- Keeps rain and hose water (IP56) out of a mower's electronics box, between tub and cover.
- Path, left half, in mm from the centre line and the drive axle, with corner radii: (14, −408) r17, (26, −397) r10, (126, −397) r24, (162, −322) r30, (162, −238) r17, (151, −226) r10, (151, −186) r10, (162, −174) r17, (162, −140) r17, (119.5, −103) r20, (119.5, 131) r14. The right half mirrors it.
- The tub's groove runs from 1 inside this path to 4.3 outside it, and is 2 deep. The cover's flat flange lands on the groove's walls.
- Fourteen screws round the rim close the joint. The most loaded one serves 168 mm of seal and may take 85 N.
- The box is opened for service and closed again.
- 60,000 a year.

The screw limit settles the stiffness: 85 N over 168 mm is 0.5 N/mm. Solid rubber would push back far harder, so I use closed-cell sponge. It is 3.1 mm high in a groove 2 mm deep, so it is squeezed by a third and still seals where the flange bows a little. It is 3.3 mm wide in a groove of 5.3, which leaves 1 mm on each side to bulge into.

The ring measures about 331 × 546 mm but fills only 3% of that rectangle. Cutting it from sheet would waste nearly everything, and a cord would need a glued joint, which is where leaks start. So it is foamed in one piece in a press mould. The mould parts halfway up the ring's sides, which keeps the flash off the two sealing faces.

The part in CadQuery (millimetres):

```python
"""Perimeter seal. The origin lies on the ground, 110 under the middle of the drive axle; the nose points to -y and z points up."""

import math
import cadquery as cq

TUB = [(14, -408, 17), (26, -397, 10), (126, -397, 24), (162, -322, 30), (162, -238, 17), (151, -226, 10), (151, -186, 10), (162, -174, 17), (162, -140, 17), (119.5, -103, 20), (119.5, 131, 14)]
RIM_Z = 146
SEAL_HIGH = 2
COVER_Z = RIM_Z + SEAL_HIGH


def both(half):
    """A whole outline from its left half, which runs from nose to tail."""
    return [*half, *[(-p[0], *p[1:]) for p in reversed(half) if p[0]]]


def outline(corners, z):
    """A closed wire through anticlockwise corners (x, y, radius)."""
    count, runs = len(corners), []
    points = [cq.Vector(x, y, 0) for x, y, _ in corners]
    ways = [(points[(k + 1) % count] - points[k]).normalized() for k in range(count)]
    for k, (corner, (_, _, radius)) in enumerate(zip(points, corners)):
        a, b = ways[k - 1], ways[k]
        half = math.acos(a.dot(b)) / 2
        leg = radius * math.tan(half)
        crest = corner + (b - a).normalized() * (radius * (1 / math.cos(half) - 1))
        runs.append([(p.x, p.y) for p in (corner - a * leg, crest, corner + b * leg)])
    wire = cq.Workplane("XY", origin=(0, 0, z)).moveTo(*runs[-1][2])
    for start, crest, end in runs:
        wire = wire.lineTo(*start).threePointArc(crest, end)
    return wire.close()


def rim_band(z0, z1, outer):
    """A band that stands on the tub's outline and reaches outer beyond it."""
    inside = outline(both(TUB), z0 - 1).extrude(z1 - z0 + 2)
    return outline(both(TUB), z0).offset2D(outer).extrude(z1 - z0).cut(inside)


def make_perimeter_seal():
    """Closed-cell sponge, drawn free: squeezed by a third, it takes 0.5 N a millimetre."""
    return rim_band(RIM_Z - 0.55, COVER_Z + 0.55, 3.3)


result = make_perimeter_seal()
```
